The barrel of a chain load binder draws two screws together as it turns, and carries 38 kN of tension and 170 N m from a ratchet wheel. All positions are from its middle: the wheel is 19.4 mm long and centred there, and its eight-sided bore is 35.5 mm across flats at the waist, opens at 4 degrees toward both faces and has 6 mm corner radii; two handle rings bored 36.5 mm must turn freely from 10 to 16.5 mm out on each side. Each end takes a nut with an M30 x 1.5 outer thread, one right-hand and one left-hand, 31 mm long under a 3 mm flange whose outer face lies at 127 mm, and 25 mm collars travel inside between the nuts; 50,000 are needed a year, for outdoor use.

Rings, wheel and collars all have to pass, so I start from a plain cold-drawn tube in S355, 35 x 4 mm. It slides through the rings with 1.5 mm of play and through the wheel's waist with 0.5 mm, and its 27 mm bore clears the collars by 1 mm all round.

Cut to 248 mm, it seats both flanges at 127 mm. Each end is bored and threaded M30 x 1.5 for 33 mm, 2 mm more than the nut needs, with a run-out behind. The wall left outside the thread is 2.5 mm, or 255 mm², so 38 kN gives 149 MPa.

A key would cut deep into a 4 mm wall. Instead the middle is expanded into the wheel at assembly: the flats take the torque and the waist stops the wheel sliding. The swelling runs out over 30 mm in all. Where the rings begin the tube is about 36.1 mm across, which still leaves them 0.4 mm.

CAD program (FreeCAD, mm):

```python
"""Barrel."""

import FreeCAD as App
import Part
from FreeCAD import Vector
from math import cos, pi, radians, sin, tan

BARREL_L, BARREL_D, BARREL_WALL = 254, 35, 4  # the length is over both flanges
SEAT_D = 30
SEAT_BORE = 28.4
SEAT_L, SEAT_RUN_OUT, SEAT_CHAMFER = 33, 3, 0.2
SWELL_L, SWELL_SLOPE = 30, 6  # the length that is expanded into the wheel runs out under the handle's rings
NUT_FLANGE = 3  # seats on the tube's end; paint fills the seam
TUBE_L = BARREL_L - 2 * NUT_FLANGE
FLATS, FLATS_ACROSS, FLATS_R, FLATS_DRAFT = 8, BARREL_D + 0.5, 6, 4  # the bore: its flats drive the barrel, its waist holds it endwise


def slope(angle):
    return tan(radians(angle))


def both_sides(half):
    """An outline that is symmetric about X, from its upper half."""
    return [*half, *[(x, -y) for x, y in reversed(half) if y]]


def revolved(outline):
    """A solid of revolution about Z, from its outline in radius and height."""
    points = [Vector(x, 0, z) for x, z in outline]
    face = Part.Face(Part.makePolygon(points + points[:1]))
    return face.revolve(Vector(0, 0, 0), Vector(0, 0, 1), 360)


def rounded_octagon(corner_r, z):
    """The bore's section at height z; its corners keep their centres as it widens."""
    centre_r = (FLATS_ACROSS / 2 - FLATS_R) / cos(pi / FLATS)
    step = 360 / FLATS
    arcs = []
    for i in range(FLATS):
        angle = i * step
        centre = Vector(centre_r * cos(radians(angle)), centre_r * sin(radians(angle)), z)
        arcs.append(Part.makeCircle(corner_r, centre, Vector(0, 0, 1), angle - step / 2, angle + step / 2))
    edges = []
    for arc, following in zip(arcs, arcs[1:] + arcs[:1]):
        edges += [arc, Part.makeLine(arc.Vertexes[-1].Point, following.Vertexes[0].Point)]
    return Part.Wire(edges)


def wheel_bore(inset, length):
    """An octagon that widens from the middle toward both faces."""
    waist_r = FLATS_R - inset
    face_r = waist_r + length / 2 * slope(FLATS_DRAFT)
    sections = [
        rounded_octagon(face_r, -length / 2),
        rounded_octagon(waist_r, 0),
        rounded_octagon(face_r, length / 2),
    ]
    return Part.makeLoft(sections, True, True)


def barrel_swell(inset):
    """The tube's outer or inner face, where it is expanded into the wheel."""
    r = BARREL_D / 2 - inset
    swell = revolved(both_sides([(0, SWELL_L / 2), (r, SWELL_L / 2), (r + SWELL_L / 2 * slope(SWELL_SLOPE), 0)]))
    return swell.common(wheel_bore(inset, SWELL_L))


expanded = True

end, seat, bore = TUBE_L / 2, SEAT_D / 2, BARREL_D / 2 - BARREL_WALL
floor = end - SEAT_L - SEAT_RUN_OUT
wall = [(BARREL_D / 2, end), (seat + SEAT_CHAMFER, end), (seat, end - SEAT_CHAMFER), (seat, end - SEAT_L), (SEAT_BORE / 2, end - SEAT_L),
        (SEAT_BORE / 2, floor), (bore, floor - (SEAT_BORE / 2 - bore))]
barrel = revolved(both_sides(wall))
if expanded:
    barrel = barrel.fuse(barrel_swell(0)).cut(barrel_swell(BARREL_WALL)).removeSplitter()

result = barrel
Part.show(result)
```
